The frame and camera yoke of a flying dolly are made of square tubes that meet at right angles. Two of these parts, facing each other inside each corner, join the tubes.

- Tubes: 38.1 mm square, 2 mm wall, mitred. They can be drilled to suit. Datum: the sharp outer corner they would form.
- That corner is cut off at 45°, starting 32 mm from the datum on each tube, which leaves an opening that must be closed flush.
- Bending at a corner: 30 N m, shared by the pair.
- Cables up to 8 mm pass round the corner, inside.
- The tubes are pushed on after the cables are laid, and must come apart for repair.
- Rain and vibration. 120 a year.

The cables need the middle of the tube, so the joint goes to its side walls. Each piece is an L-shaped plate 6 mm thick lying against one wall, and the pair leaves 22 mm between them. The legs are 33.8 mm wide in a 34.1 mm bore, so the tubes slide on.

Each leg has two tapped M4 holes, 37 and 71 mm from the outer corner. Over that 34 mm, half of 30 N m puts 440 N on a screw, or 55 MPa where it bears on the 2 mm tube wall.

A wall 3 mm thick and 16.9 mm high stands along the cut corner, flush with the tubes. Two of them nearly meet at mid-width and close the opening.

It is milled from 6061. A 5.5 mm radius relief takes out the inside corner, which a cutter could not leave sharp.

The part in CadQuery (millimetres):

```python
"""Corner plate. Two of them face each other inside a corner; the harness runs between them, and their walls close the chamfer."""

from math import sqrt
import cadquery as cq

TUBE, TUBE_WALL = 38.1, 2
CORNER_CUT, CORNER_SCREWS = 32, (37, 71)
CORNER_LEG, CORNER_T, CORNER_WALL, CORNER_PLAY, CORNER_RELIEF = 82, 6, 3, 0.15, 5.5
CORNER_H = TUBE / 2 - TUBE_WALL - CORNER_PLAY
CORNER_THREAD = 4
CORNER_HOLES = [p for s in CORNER_SCREWS for p in ((s, TUBE / 2), (TUBE / 2, s))]

near, far = TUBE_WALL + CORNER_PLAY, TUBE - TUBE_WALL - CORNER_PLAY
cut, wall = CORNER_CUT - near, CORNER_CUT - near + CORNER_WALL * sqrt(2)

closing_wall = (
    cq.Workplane("XY")
    .polyline([(cut, near), (wall, near), (near, wall), (near, cut)])
    .close()
    .extrude(CORNER_H)
)

piece = (
    cq.Workplane("XY")
    .polyline([(cut, near), (CORNER_LEG, near), (CORNER_LEG, far), (far, far), (far, CORNER_LEG), (near, CORNER_LEG), (near, cut)])
    .close()
    .extrude(CORNER_T)
    .edges("|Z")
    .edges(">X or >Y")
    .fillet(3)
    .faces(">Z")
    .workplane(origin=(0, 0, CORNER_T))
    .pushPoints([(TUBE, TUBE)])
    .hole(2 * CORNER_RELIEF)
    .faces(">Z")
    .workplane(origin=(0, 0, CORNER_T))
    .pushPoints(CORNER_HOLES)
    .hole(CORNER_THREAD)
    .union(closing_wall)
)

result = piece
```
